One side of a drone's tilting camera turns on this pin, and the camera's cable runs through it. Measure depth from the outer face of a plastic fork. The fork has a 4.94 mm hole from depth 0 to 2.4 mm. The camera holds a ball bearing with a 5 mm bore from depth 3.1 to 5.1 mm. The pin goes in from outside, must stay fixed in the fork without glue, and should slide into the bearing without force. A plug of 3 × 1 mm has to pass lengthwise through it, and the cable twists there as the camera tilts. Outside the fork there are 2.1 mm up to a cover. The camera weighs 11 g; a fall can load this side with about 6 N. Quantity: 50,000 a year.

The plug measures 3.2 mm across its corners, so the bore is 4 mm. With a 5 mm bearing outside, that leaves a wall of only 0.49 mm, too thin and too closely toleranced for a moulded pin. Free-cutting brass turned from bar gives the bore and the outside in one clamping, so they run true.

The outside is 4.98 mm: 0.02 mm loose in the bearing and 0.04 mm tight in the fork. A moulded hole only 0.05 mm too wide would leave a plain pin loose, so a short knurl under the head bites into the plastic. It is straight, 2 mm long and 5.1 mm across its crests, which is still 0.11 mm tight in such a hole. It is rolled before the bore is drilled, because the thin wall would give under the roll. The head is 6.4 mm across and 0.5 mm thick; it sets the depth and fits under the cover. At 5.1 mm long, the pin fills the bearing's full width.

In a fall, 6 N acts about 1.7 mm outside the fork. That is 10 N mm on a section of 7 mm³, or 1.4 MPa. A 0.4 mm chamfer at the head end keeps the bore's edge off the twisting cable. At the tip, where the camera turns the cable against the pin, a sharp edge could chafe it, so the bore has a chamfer of 0.15 mm there. The end face is 0.29 mm wide without it and keeps 0.14 mm.

The part in CadQuery (millimetres):

```python
"""Pivot pin."""

import cadquery as cq

IDLER = (5, 8, 2)
PIVOT_PIN = dict(d=IDLER[0] - 0.02, tight=0.04, bore=4, head=6.4, thick=0.5, long=5.1, knurl=2, crest=5.1, lead=0.2, mouth=0.4, edge=0.15)


def make_pivot_pin():
    """Pressed into the fork as far as its head, whose underside is z = 0; depth in the fork counts toward -Z. The camera's bearing slides
    on its plain tip. The straight knurl under the head bites into the fork.
    The camera's plug, 3 x 1, passes its bore lengthwise."""
    bore, r, head, crest = (PIVOT_PIN[size] / 2 for size in ("bore", "d", "head", "crest"))
    knurl, edge = PIVOT_PIN["knurl"], PIVOT_PIN["edge"]
    top, tip, lead, mouth = PIVOT_PIN["thick"], -PIVOT_PIN["long"], PIVOT_PIN["lead"], PIVOT_PIN["mouth"]
    pin = (
        cq.Workplane("XZ")
        .polyline([(bore, tip + edge), (bore + edge, tip), (r - lead, tip), (r, tip + lead), (r, 0), (head, 0), (head, top), (bore + mouth, top), (bore, top - mouth)])
        .close()
        .revolve(360, (0, 0), (0, 1))
    )
    ridge = (
        cq.Workplane("XY", origin=(0, 0, -knurl))
        .polyline([(-0.2, -0.2), (0, 0), (-0.2, 0.2)])  # a ridge of the knurl, rooted in the wall
        .close()
        .extrude(knurl + 0.1)  # runs into the head
        .val()
    )
    ridges = cq.Workplane("XY").polarArray(crest, 0, 360, 30).eachpoint(lambda loc: ridge.moved(loc))
    return pin.union(ridges)


result = make_pivot_pin()
```
